Grass and hose water must stay out of the four sprung posts that carry a mower's body, so a flexible cover has to span from a fixed cap to a moving head on each, 240,000 a year. From the cap's top as datum, the cap has a neck 21 mm across and 2.2 mm high under a bead 1.2 mm proud, and the head has a groove 13 mm across and 2.2 mm high that starts 34.8 mm up, between a 17 mm flange and a 15.4 mm bead; a spring 14.8 mm across stands inside. The head rises 8 mm and moves up to 8 mm sideways, the cover must not hold the body up with more than a few newtons, and screw heads 2.4 mm high begin 16 mm from the axis.

EPDM stands sun, rain and frost, and stays soft enough to follow the head. The wall is 1 mm.

Between the cuffs lie four rounded folds, from 10.3 to 15.4 mm radius at the wall's middle. Along them the wall is about 47 mm long over a height of 27 mm, so an 8 mm rise unfolds the rubber rather than stretching it. I estimate 3 N at full lift, to be tested. The folds' inner side leaves about 2.4 mm round the spring, and the lowest outer fold lies above the screw heads.

Each cuff is moulded 7% smaller than its neck and sits behind the bead, so it needs no clamp and can be pulled off for service. The lower cuff is also the way out for the mould's core. The cuff must stretch from 9.8 to 14.9 mm radius over it, about 52%, and the inner folds a little less, which soft EPDM allows.

CAD program (build123d, mm):

```python
"""Post gaiter."""

import math
from build123d import *

WALL = 3
CHASSIS_WALL = 4
RIM = 158
DECK = RIM + CHASSIS_WALL
STEM_TOP = 169
BEND_WIRE = 2.4
BEND_PITCH = 3.2
BEND_TURNS = 8.5
BEND_SPRING = (STEM_TOP, STEM_TOP + BEND_TURNS * BEND_PITCH + BEND_WIRE)
CAP_NECK, HEAD_NECK, HEAD_FLANGE, CUFF_HIGH, BEAD = 21, 13, 17, 2.2, 1.2  # each cuff of a gaiter lies behind a bead


def between(a, b, t):
    return a + (b - a) * t


def turns(corners):
    """For each corner: its place, the ways into and out of it, and the angle between them."""
    spots = [Vector(p[0], p[1]) for p in corners]
    ways = [(b - a).normalized() for a, b in zip(spots, spots[1:] + spots[:1])]
    return [(spot, into, out, math.atan2(into.cross(out).Z, into.dot(out))) for spot, into, out in zip(spots, ways[-1:] + ways, ways)]


def grown(corners, grow):
    """The corners (x, y, radius) of an outline, moved outward by grow."""
    bends, moved = turns(corners), []
    hand = math.copysign(1, sum(bend for *_, bend in bends))
    for corner, (spot, into, out, bend) in zip(corners, bends):
        spot += (into + out).normalized().cross(Vector(0, 0, 1)) * (grow * hand / math.cos(bend / 2))
        if abs(bend) > 1e-4:
            moved.append((spot.X, spot.Y, max(corner[2] + grow * hand * math.copysign(1, bend), 0.3) if len(corner) > 2 and corner[2] else 0))
    return moved


def outline(corners, grow=0.0):
    """A sketch from corners (x, y) or (x, y, radius), moved outward by grow."""
    corners, marks, edges = grown(corners, grow), [], []
    for (*_, radius), (spot, into, out, bend) in zip(corners, turns(corners)):
        reach, inward = radius * math.tan(abs(bend) / 2), (out - into).normalized()
        marks.append((spot - into * reach, spot + inward * radius * (1 / math.cos(bend / 2) - 1), spot + out * reach) if radius else (spot,))
    for mark, following in zip(marks, marks[1:] + marks[:1]):
        edges += [Edge.make_three_point_arc(*mark)] if len(mark) > 1 else []
        edges.append(Edge.make_line(mark[-1], following[0]))
    return Face(Wire(edges))


def turned(*profile):
    """A half section (r, z) or (r, z, radius), revolved about z."""
    return Solid.revolve(Plane.XZ * outline(profile), 360, Axis.Z)


def folds(low, high, inside, outside, count):
    """The corners (r, z) of so many folds between two heights."""
    return [(outside if k % 2 else inside, between(low, high, k / (2 * count))) for k in range(1, 2 * count)]


def sleeve_faces(line, wall, bend):
    """The inner and the outer line of an even wall about that middle line, with rounded corners."""
    ways = [Vector(b[0] - a[0], b[1] - a[1]).normalized() for a, b in zip(line, line[1:])]
    faces = [], []
    for p, a, b in zip(line, ways[:1] + ways, ways + ways[-1:]):
        out, turn = (a + b).cross(Vector(0, 0, 1)) * (wall / 2 / (1 + a.dot(b))), a.cross(b).Z
        for side, face in zip((-1, 1), faces):
            face.append((p[0] + side * out.X, p[1] + side * out.Y, 0 if abs(turn) < 1e-6 else bend + wall * (side * turn > 0)))
    return faces


CAP_TOP = DECK + WALL
HEAD_GROOVE = BEND_SPRING[1] + BEAD


def gaiter_faces():
    """From the cuff behind the cap's bead over four folds to the cuff in the head's groove, each stretched by 7%; 3 N at full lift."""
    foot, throat, groove = CAP_NECK / 2 - 0.7, HEAD_NECK / 2 - 0.45, HEAD_GROOVE - CAP_TOP
    wide, narrow, low, high = CAP_NECK / 2 + BEAD + 0.8, HEAD_FLANGE / 2 + 0.9, CUFF_HIGH + BEAD + 1.5, groove - BEAD - 1.5
    inner, outer = sleeve_faces([(wide, CUFF_HIGH), (wide, low), *folds(low, high, 9, 16.2, 4), (narrow, high), (narrow, groove)], 1, 0.5)
    return [(foot, 0), (foot, CUFF_HIGH), *inner, (throat, groove), (throat, groove + CUFF_HIGH)], [(wide + 0.5, 0), *outer[1:-1], (narrow + 0.5, groove + CUFF_HIGH)]


inner, outer = gaiter_faces()
with BuildPart() as gaiter:
    add(turned(*inner, *outer[::-1]))

result = gaiter.part
```
